Control knob for a commercial cooker's front panel, turned with greasy fingers. It fits either of two shafts.
- Datum: the shaft's axis and the panel's metal face. A 0.8 mm overlay lies on that face.
- Both shafts are 6 mm with a flat 1.5 mm off the axis. One ends at 13.5 mm, the other at 14 mm; the flats run back 7 mm.
- Round one shaft stand a 10 mm bush, up to 6 mm high, and a nut 14 mm across flats.
- That shaft has six positions, 36 degrees apart. Ticks on the overlay begin at a radius of 24 mm. The pointer must stand 120 degrees anticlockwise from the flat, seen from the front.
- Turning takes about 0.09 N m.
- 3,000 a year.

At 3,000 a year a bar lathe makes this from 6061 without a mould, and anodising gives a surface that stands wiping.

The grip is 40 mm across, so 0.09 N m needs only 0.09 / 0.020 = 4.5 N at the fingers. The knob is 17 mm high and sits 1.5 mm off the panel, which leaves 0.7 mm over the overlay.

Underneath, a recess 20 mm wide and 5 mm deep clears nut and bush. Above it the 6.05 mm bore runs to 13.5 mm, 1 mm beyond the longer shaft.

An M4 set screw enters 9 mm up the knob, which meets the flat on both shafts.

The skirt is 43 mm across and carries a milled nose that reaches a radius of 23.5 mm, just short of the ticks. Nose and set screw are 120 degrees apart, as the shaft demands. A 2 mm dimple in the side, above the nose, shows the setting from a distance.

The model, in CadQuery:

```python
"""Knob. Its origin is on the shaft's axis at the knob's underside, 1.5 mm above the panel's metal face; z points away from the panel, and the shaft's flat faces -x."""

import math
import cadquery as cq

KNOB_D = 40
KNOB_SKIRT_D = 43
KNOB_H = 17
KNOB_BORE, KNOB_BORE_DEPTH, KNOB_ROOM_D, KNOB_ROOM_H, KNOB_SCREW_Z = 6.05, 13.5, 20, 5, 9
KNOB_MARK_D, KNOB_MARK_Z, KNOB_MARK_DEPTH = 2, 12, 0.8
KNOB_SKIRT_H, POINTER_R, POINTER_W, POINTER_ANGLE = 3, 23.5, 3, -60  # a nose on the skirt, under the mark

KNOB_PROFILE = [(KNOB_SKIRT_D / 2, 0), (KNOB_SKIRT_D / 2, KNOB_SKIRT_H), (KNOB_D / 2, 4.5), (KNOB_D / 2, KNOB_H - 0.6), (KNOB_D / 2 - 0.6, KNOB_H)]


def knob_skirt():
    nose_x = math.sqrt(POINTER_R**2 - (POINTER_W / 2) ** 2)
    nose = (
        cq.Workplane("XY")
        .moveTo(0, -POINTER_W / 2)
        .lineTo(nose_x, -POINTER_W / 2)
        .threePointArc((POINTER_R, 0), (nose_x, POINTER_W / 2))
        .lineTo(0, POINTER_W / 2)
        .close()
        .extrude(KNOB_SKIRT_H)
    )
    return (
        cq.Workplane("XY")
        .circle(KNOB_SKIRT_D / 2)
        .extrude(KNOB_SKIRT_H)
        .union(nose)
        .edges("|Z")
        .filter(lambda e: 0 < e.Center().x < POINTER_R - 1)
        .fillet(1.6)
        .cut(cq.Workplane("XY").circle(KNOB_D / 2).extrude(KNOB_SKIRT_H))
        .rotate((0, 0, 0), (0, 0, 1), POINTER_ANGLE)
    )


skirt = knob_skirt()
knob = (
    cq.Workplane("XZ")
    .polyline([*KNOB_PROFILE, (0, KNOB_H), (0, KNOB_BORE_DEPTH), (KNOB_BORE / 2, KNOB_BORE_DEPTH), (KNOB_BORE / 2, KNOB_ROOM_H), (KNOB_ROOM_D / 2, KNOB_ROOM_H), (KNOB_ROOM_D / 2, 0)])
    .close()
    .revolve(360, (0, 0, 0), (0, 1, 0))
    .union(skirt)
)

# M4 for the set screw
screw = cq.Workplane("YZ", origin=(0, 0, KNOB_SCREW_Z)).circle(2).extrude(-KNOB_D)
mark = (
    cq.Workplane("YZ", origin=(KNOB_D / 2 - KNOB_MARK_DEPTH, 0, KNOB_MARK_Z))
    .circle(KNOB_MARK_D / 2)
    .extrude(2)
    .rotate((0, 0, 0), (0, 0, 1), POINTER_ANGLE)
)

result = knob.cut(screw).cut(mark)
```
